In a table's levelling valve, this part links a lever to a rubber-faced poppet. Pushed down, it opens the poppet and admits air to the table's spring. When it rises off the poppet, it must let that air escape to the room.

Heights are from the valve seat, on the axis. At the set height the part rests on the closed poppet at 0, through a 5.6 mm seat hole. An 8 mm guide bore in aluminium runs from 2 to 21, where the body ends. The spring's air port, 3 mm wide, enters the bore at 5.5. An O-ring, 5.5 x 1.5 mm, must seal above it. A return spring, 12 mm across, stands on the body and is 17 mm long when fitted.

The lever's underside is at 42. Its pivot is 18 mm to the side, and it tilts up to 15.5°. Travel is 5.2 mm down and 3.8 mm up. Opening takes about 18 N at 6 bar. Air is dry; we need 900 a year.

The bores and the spring share one axis, so the plunger is turned from C360 brass, which cuts cleanly and slides well in aluminium. It is 42 mm long, from poppet to lever.

The 4.8 mm nose leaves 0.4 mm all round in the seat hole for incoming air. A 3.2 mm bore runs up from its tip to a 2 mm cross hole at 23, just above the body. The poppet shuts this bore; when the nose lifts off, air escapes through it. The nose's ring of 10 mm² sees 18 / 10 = 1.8 MPa.

The shank is 7.95 mm, for a free fit. Its O-ring groove lies from 13.5 to 15.5, so over the full travel the ring stays between the air port and the mouth of the guide. The groove's 5.6 mm floor squeezes the ring by 20%.

The 12 mm head holds the spring. It is coned to a 3 mm tip, so a tilted lever still presses within 1.5 mm of the axis.

CAD program (CadQuery, mm):

```python
"""Plunger."""

from math import radians, tan
import cadquery as cq

Z_SEAT = 75
GUIDE_D = 8
Z_PIN = 122
LEVER_S = 10
PLUNGER_D, PLUNGER_L = GUIDE_D - 0.05, Z_PIN - LEVER_S / 2 - Z_SEAT
NOSE_D, NOSE_L, HEAD_D, HEAD_T, HEAD_CONE, PIP_D = 4.8, 11, 12, 4, 2, 3
GLAND_D, GLAND_W, GLAND_AT, EXHAUST_D, EXHAUST_L, EXHAUST_HOLE, EXHAUST_AT = 5.6, 2, 13.5, 3.2, 24.5, 2, 23
CHAMFER = 0.5


def turned(*points):
    """A solid turned about Z from its (diameter, height) points."""
    return (
        cq.Workplane("XZ")
        .polyline([(d / 2, z) for d, z in points])
        .close()
        .revolve(360, (0, 0), (0, 1))
    )


def drilled(d, depth):
    """A blind hole up from the origin, ending in the drill's point."""
    point = d / 2 / tan(radians(59))
    return turned((0, 0), (d, 0), (d, depth), (0, depth + point))


plunger = turned(
    (0, 0),
    (NOSE_D, 0),
    (NOSE_D, NOSE_L),
    (PLUNGER_D - 2 * CHAMFER, NOSE_L),
    (PLUNGER_D, NOSE_L + CHAMFER),
    (PLUNGER_D, GLAND_AT),
    (GLAND_D, GLAND_AT),
    (GLAND_D, GLAND_AT + GLAND_W),
    (PLUNGER_D, GLAND_AT + GLAND_W),
    (PLUNGER_D, PLUNGER_L - HEAD_T),
    (HEAD_D, PLUNGER_L - HEAD_T),
    (HEAD_D, PLUNGER_L - HEAD_CONE),
    (PIP_D, PLUNGER_L),
    (0, PLUNGER_L),
)
plunger = plunger.cut(drilled(EXHAUST_D, EXHAUST_L))
plunger = plunger.cut(
    cq.Workplane("XZ", origin=(0, 0, EXHAUST_AT))
    .circle(EXHAUST_HOLE / 2)
    .extrude(PLUNGER_D, both=True)
)

result = plunger
```
